A robot vacuum ships standing in a thin carton. Its two driven wheels hang from a swivel on small plastic gears, and those must not take the knocks. Design the piece that guards them until the buyer pulls it off by hand.

Datum: the base's flat underside, on the swivel's axis. The swivel sits in a round well, 34.4 mm across at the mouth and narrowing upward by 0.5° a side. The wheels reach 11 mm below the underside and sweep a circle of 31.6 mm as they swivel. Inside the well nothing lies lower than 7 mm above the underside outside that circle. The base's front edge is only 19.5 mm from the axis.

A 0.8 m carton drop can send 200 N up through this piece. It is used once, so it must cost next to nothing. 100,000 a year.

The load has to go from the carton into the base and miss the wheels. That makes the part a cup that is deeper than the wheels, with a shoulder against the underside.

The cup is 37.8 mm across, just inside the base's front edge. Its inner floor lies 11.3 mm down, 0.3 mm below the wheels as drawn; tyres swell by nearly that much when they are stretched on, and may just touch it. The shoulder bears on the base between radii of 17.2 and 18.9 mm, 193 mm², so 200 N gives about 1 MPa. The bore is 31.8 mm at its tightest and clears the swivelling wheels.

A spigot 3 mm high enters the well loosely. Four small ribs on it interfere by 0.07 mm and are crushed slightly, which holds the cap without a close tolerance and still lets a hand pull it off. PP is cheap and tough enough for a drop. The cup is moulded in a plain two-part tool, parted at the shoulder.

The part in FreeCAD (millimetres):

```python
"""Turret cap, the way up that it is fitted. z = 0 is its outer bottom; the base's underside lies at z = 12.9."""

import FreeCAD as App
import Part
from FreeCAD import Vector

WALL = 1.6
BELLY_H = 11
TURRET_WELL_D = 34.4
CAP_D, CAP_H, CAP_SPIGOT, CAP_RIBS, RIB_R, RIB_CRUSH = 37.8, -1.9, 3, 4, 0.55, 0.07

ORIGIN, Z_AXIS = Vector(0, 0, 0), Vector(0, 0, 1)


def turned(*profile):
    """A revolve about z through (radius, height) corners."""
    points = [Vector(radius, 0, height) for radius, height in profile]
    face = Part.Face(Part.makePolygon(points + points[:1]))
    return face.revolve(ORIGIN, Z_AXIS, 360)


r, high, grip = CAP_D / 2, BELLY_H - CAP_H, TURRET_WELL_D / 2 - 0.25
top = high + CAP_SPIGOT
cap = turned((0, 0), (r - 0.2, 0), (r, high), (grip, high), (grip - 0.02, top - 0.6), (grip - 0.15, top), (grip - 0.9, top),
             (grip - 1.05, WALL), (0, WALL))

# crush ribs stick in the turret's well
rib = turned((0, high), (RIB_R, high), (RIB_R - 0.02, top - 1), (0.1, top - 0.2), (0, top - 0.2))
rib.rotate(ORIGIN, Z_AXIS, 180)  # its seam faces inwards, within the spigot
rib.translate(Vector(TURRET_WELL_D / 2 + RIB_CRUSH - RIB_R, 0, 0))
ribs = [rib.rotated(ORIGIN, Z_AXIS, i * 360 / CAP_RIBS) for i in range(CAP_RIBS)]
cap = cap.multiFuse(ribs).removeSplitter()

cap = cap.makeFillet(0.6, [e for e in cap.Edges if e.CenterOfMass.z < 0.01])

result = cap.rotated(ORIGIN, Z_AXIS, 45)
Part.show(result)
```
